Two circuit boards in a servo actuator need a frame that holds them on edge, back to back, and draws heat from the motor driver. y is up, z rearwards from the actuator's mounting face, x across.

- Boards: 31 × 27 × 1 mm, centred on y −12, z 71, undersides at x ±3.5; M2 × 4 screws at ±12.8 along and ±10.8 up from their centres.
- A board-to-board connector, about 8 mm high, crosses between them at z 58.5, y −12.
- Driver: on the power board (x −3.5) at z 68.5, y −14; a 9 × 6 × 1 mm thermal pad goes under it.
- Live pins stand 2.4 mm out of that board's underside, at z 79.75, y −11.25 ±1, and at z 63.25, y −3.3 ±2. They need 1 mm of air.
- Support: a plate at z 48 with two pockets, 4.1 × 7.1 × 0.5 mm, at x ±6.5, y −2, each with an M2 thread. Between them a shaft turns, ending at z 47.4.
- Aircraft vibration; 300 a year; must earth the control board.

The frame has to conduct heat and current, so it is 6061-T6, milled from both sides and then stood on end for its foot. A chromate finish keeps the contact faces conductive.

A 3 mm spine runs midway between the boards. Four bosses rise to 3.5 mm on each side, tapped right through: the screws from either side reach 3 mm in and leave 1 mm between their tips. An island under the driver leaves a 0.8 mm gap, which squeezes the 1 mm pad by a fifth.

The plain spine would leave 2 mm under the power board, less than the pins' 2.4 mm. Two pockets 1.5 mm deep give them 1.1 mm of air. A notch 6 × 13 mm at the front end passes the connector.

The foot is 17 × 7 × 3 mm and stands on two soles 0.7 mm high. Sunk in their pockets, they keep it 0.8 mm clear of the turning shaft.

The part in build123d (millimetres):

```python
"""Board carrier."""

from math import acos, cos, degrees, pi, radians, tan
from typing import NamedTuple
from build123d import *

class Gear(NamedTuple):
    module: float
    teeth: int
    shift: float
    backlash: float
    pressure_angle: float = 20

    @property
    def pitch_d(self):
        return self.module * self.teeth

    @property
    def tip_d(self):
        return self.module * (self.teeth + 2 + 2 * self.shift)

    @property
    def root_d(self):
        return self.module * (self.teeth - 2.5 + 2 * self.shift)

    @property
    def base_d(self):
        return self.pitch_d * cos(radians(self.pressure_angle))

    def half_tooth(self, radius):
        """Half the angle that an involute tooth spans at a radius, in degrees."""
        angle, roll = radians(self.pressure_angle), acos(min(self.base_d / 2 / radius, 1))
        thickness = self.module * (pi / 2 + 2 * self.shift * tan(angle)) - self.backlash
        return degrees(thickness / self.pitch_d + tan(angle) - angle - tan(roll) + roll)


class Socket(NamedTuple):
    """A side-entry wire-to-board socket, and the middle of its mouth on its board."""
    ways: int
    pitch: float
    width: float
    depth: float
    height: float
    x: float
    y: float
    turn: float

    @property
    def across(self):
        return [(k - (self.ways - 1) / 2) * self.pitch for k in range(self.ways)]


def pair(x, y):
    return [(-x, y), (x, y)]


def corners(x, y, middle=0):
    return [(-x, middle - y), (x, middle - y), (x, middle + y), (-x, middle + y)]


M2 = 2
M2_CLEAR = 2.2
PINION_4, WHEEL_4 = Gear(0.7, 13, 0.3, 0.015), Gear(0.7, 31, -0.3, 0.015)  # the actuator's last gear pair, which here only sets OUTPUT_Y
OUTPUT_Y = -(PINION_4.pitch_d + WHEEL_4.pitch_d) / 2  # height of the actuator's output shaft, here only a default in oval()
PLATE_END_Z = 48
BOARD_L, BOARD_H, BOARD_R, BOARD_Y, BOARD_Z = 31, 27, 1.5, -12, 71
BOARD_HOLES = corners(12.8, 10.8)
BOARD_GAP, SPINE_T, BOSS_D = 7, 3, 4.4
FOOT_W = 17
FOOT_H = 7
FOOT_T = 3
FOOT_R = 2
FOOT_SUNK = 0.5
SOLE_H = 0.7
FOOT_SCREW_X = FOOT_W / 2 - FOOT_R
FOOT_Y, FOOT_Z = BOARD_Y + (BOARD_H - FOOT_H) / 2, PLATE_END_Z - FOOT_SUNK
LINK_NOTCH_L = 6
LINK_NOTCH_H = BOARD_H - 2 * FOOT_H
LINK_NOTCH_R = 3.5
DRIVER_AT = (-2.5, -2)
THERMAL_PAD = (9, 6)
THERMAL_GAP = 0.8
SUPPLY = Socket(2, 2, 5.9, 7.6, 4.8, 15, 0.75, 0)  # JST PH
PHASE = Socket(3, 2, 7.9, 7.6, 4.8, -1.5, 8.7, 0)  # JST PH
SOLDER_PIN_X = -6.25
PIN_POCKET_W, PIN_POCKET_DEPTH = 4, 1.5  # leaves 1.1 of air under the uncut pins, and 1.6 round them


def level(z):
    return Plane.XY.offset(z)


def oval(width, low=OUTPUT_Y, high=-OUTPUT_Y):
    """An upright slot between two centres."""
    with BuildSketch() as outline:
        with Locations((0, (low + high) / 2)):
            SlotCenterToCenter(high - low, width, rotation=90)
    return outline.sketch


def half_section(points):
    """(radius, z) points, to be revolved about Z."""
    with BuildSketch(Plane.XZ) as section:
        with BuildLine():
            Polyline(*points, close=True)
        make_face()
    return section.sketch


def cut_round(points, places):
    """Takes a turned shape out at each (x, y)."""
    with BuildPart(mode=Mode.PRIVATE) as cutter:
        revolve(half_section(points), Axis.Z)
    with Locations(*places):
        add(cutter.part, mode=Mode.SUBTRACT)


def cut_bore(places, diameter, mouth, floor, lead_in=0):
    r, way = diameter / 2, 1 if floor > mouth else -1
    rim = [(r + lead_in, mouth), (r, mouth + way * lead_in)] if lead_in else [(r, mouth)]
    cut_round([(0, mouth), *rim, (r, floor), (0, floor)], places)


def foot_outline():
    with BuildSketch() as outline:
        with Locations((0, FOOT_Y)):
            RectangleRounded(FOOT_W, FOOT_H, FOOT_R)
    return outline.sketch


def sole_outlines(play=0):
    """The carrier's foot stands on two soles, one on each side of the turning shaft."""
    straight = FOOT_H / 2 - FOOT_R
    return [Pos(x, y) * oval(2 * FOOT_R + play, -straight, straight) for x, y in pair(FOOT_SCREW_X, FOOT_Y)]


def board_plane(side, x=BOARD_GAP / 2):
    """The underside of the control board (side 1) or the power board (side -1); Z faces outward."""
    return Plane((side * x, BOARD_Y, BOARD_Z), x_dir=(0, 0, -side), z_dir=(side, 0, 0))


def spine_outline():
    """Seen from the control board."""
    with BuildSketch() as outline:
        RectangleRounded(BOARD_L, BOARD_H, BOARD_R)
        with Locations((0, FOOT_Y - BOARD_Y)):
            Rectangle(BOARD_Z - FOOT_Z, FOOT_H, align=(Align.MIN, Align.CENTER))
        with Locations((BOARD_L / 2, 0)):
            RectangleRounded(2 * LINK_NOTCH_L, LINK_NOTCH_H, LINK_NOTCH_R, mode=Mode.SUBTRACT)
    return outline.sketch


def solder_pins(socket):
    """Where a socket's pins pass through the power board."""
    return [(socket.x + SOLDER_PIN_X, socket.y + y) for y in socket.across]


def pin_pocket_outline(socket):
    """Seen from the control board."""
    (x, low), *_, (_, high) = solder_pins(socket)
    return Pos(-x, 0) * oval(PIN_POCKET_W, low, high)


# holds both boards and leads the motor bridge's heat to the middle plate
with BuildPart() as carrier:
    extrude(level(FOOT_Z) * foot_outline(), FOOT_T)
    extrude(board_plane(1, 0) * spine_outline(), SPINE_T / 2, both=True)
    # between its soles the foot clears the plate and the turning shaft's end
    with BuildSketch(level(FOOT_Z)):
        add(foot_outline())
        add(sole_outlines(), mode=Mode.SUBTRACT)
    extrude(amount=SOLE_H, mode=Mode.SUBTRACT)
    with BuildSketch(board_plane(1, 0)):
        with Locations(*BOARD_HOLES):
            Circle(BOSS_D / 2)
    extrude(amount=BOARD_GAP / 2, both=True)
    with BuildSketch(board_plane(-1, 0)):
        with Locations(DRIVER_AT):
            RectangleRounded(*THERMAL_PAD, 1)
    extrude(amount=BOARD_GAP / 2 - THERMAL_GAP)
    # pockets keep the earthed spine away from the live pins
    for socket in (SUPPLY, PHASE):
        extrude(board_plane(1, -SPINE_T / 2) * pin_pocket_outline(socket), PIN_POCKET_DEPTH, mode=Mode.SUBTRACT)
    with Locations(board_plane(1)):
        with Locations(*BOARD_HOLES):
            Hole(M2 / 2, BOARD_GAP)
    cut_bore(pair(FOOT_SCREW_X, FOOT_Y), M2_CLEAR, FOOT_Z, FOOT_Z + FOOT_T)

result = carrier.part
```
